Design the housing for a golf trolley's speed dial and stop button, which sits on the side of the 30 mm handle tube, in the rain and under the walker's thumb. From the middle of the pod's place, the tube has a window 45 mm long and 19 mm wide, and two M3 rivet nuts at ±28.5 mm along it, with heads 8 mm across and 0.8 mm high. A rubber gasket 1 mm thick lies on the tube and should be squeezed by 0.2 mm. The stop button has a 12 mm thread, a 14 mm head and 23 mm of depth with its tabs. The dial, 23.4 mm across, turns on a potentiometer 12.5 mm square and 8 mm deep, with a 7 mm bush and a locating peg 5.5 mm from its axis. Yearly volume: 2,000.

The button is 23 mm deep, and a box that held all of it would stand high off the tube. The window lets button and potentiometer sink into the tube instead, so the pod's face is only 9 mm above it.

It is an ABS moulding, 68 x 26 mm, with 2 mm walls and 1.5° of draft. The underside is a saddle of 15.8 mm radius, which leaves 0.8 mm for the 1 mm gasket.

Two screw bosses stand directly on the heads of the rivet nuts. The pod therefore stops on metal, and the gasket's squeeze doesn't depend on how hard the screws are tightened.

Button and dial are 25 mm apart. That leaves 6 mm between head and dial for a thumb, and both still fit over the window. A blind hole for the potentiometer's peg keeps it from turning, without opening the face to rain.

The part in CadQuery (millimetres):

```python
"""Control pod."""

import cadquery as cq

TUBE_D = 30
POD_L = 68
POD_W = 26
POD_FACE = 24
POD_FOOT = 9.8
POD_WALL = 2
GASKET_T = 1
GASKET_SQUEEZE = 0.2
POD_SCREW_X = 28.5
POD_BUTTON_X = -12
POD_DIAL_X = 13
RIVET_NUT_HEAD = 8
RIVET_NUT_HEAD_T = 0.8
POT_TAB, POD_SADDLE_R = 5.5, TUBE_D / 2 + GASKET_T - GASKET_SQUEEZE

SCREWS = [(POD_SCREW_X, 0), (-POD_SCREW_X, 0)]
INNER_H = POD_FACE - POD_WALL - POD_FOOT

pod = (
    cq.Workplane("XY", origin=(0, 0, POD_FOOT))
    .slot2D(POD_L, POD_W)
    .extrude(POD_FACE - POD_FOOT, taper=1.5)
    .faces(">Z")
    .edges()
    .fillet(1.2)
)
cavity = (
    cq.Workplane("XY", origin=(0, 0, POD_FOOT))
    .slot2D(POD_L - 2 * POD_WALL, POD_W - 2 * POD_WALL)
    .extrude(INNER_H, taper=1.5)
)
pod = pod.cut(cavity)

for x, y in SCREWS:
    boss = cq.Solid.makeCone(3.5, 3.7, INNER_H, pnt=cq.Vector(x, y, POD_FOOT))
    pod = pod.union(cq.Workplane(obj=boss))

saddle = cq.Workplane("YZ").circle(POD_SADDLE_R).extrude(POD_L, both=True)
pod = pod.cut(saddle)

rivet_nuts = (
    cq.Workplane("XY")
    .pushPoints(SCREWS)
    .circle(RIVET_NUT_HEAD / 2 + 0.2)
    .extrude(TUBE_D / 2 + RIVET_NUT_HEAD_T)
)
pod = pod.cut(rivet_nuts)  # the bosses stand on the rivet nuts

pod = (
    pod.faces(">Z")
    .workplane(origin=(0, 0, POD_FACE))
    .pushPoints(SCREWS)
    .cskHole(2 * 1.6, 2 * 3.41, 90, depth=POD_WALL)
)
for x, y in SCREWS:
    bore = cq.Solid.makeCone(1.75, 1.6, INNER_H, pnt=cq.Vector(x, y, POD_FOOT))
    pod = pod.cut(cq.Workplane(obj=bore))

pod = (
    pod.faces(">Z")
    .workplane(origin=(0, 0, POD_FACE))
    .moveTo(POD_BUTTON_X, 0)
    .hole(2 * 6.1, POD_WALL)
    .moveTo(POD_DIAL_X, 0)
    .hole(2 * 3.65, POD_WALL)
)

peg = (
    cq.Workplane("XY", origin=(POD_DIAL_X, -POT_TAB, POD_FACE - POD_WALL))
    .circle(1)
    .extrude(1)
)
pod = pod.cut(peg)  # blind, for the potentiometer's locating peg

result = pod
```
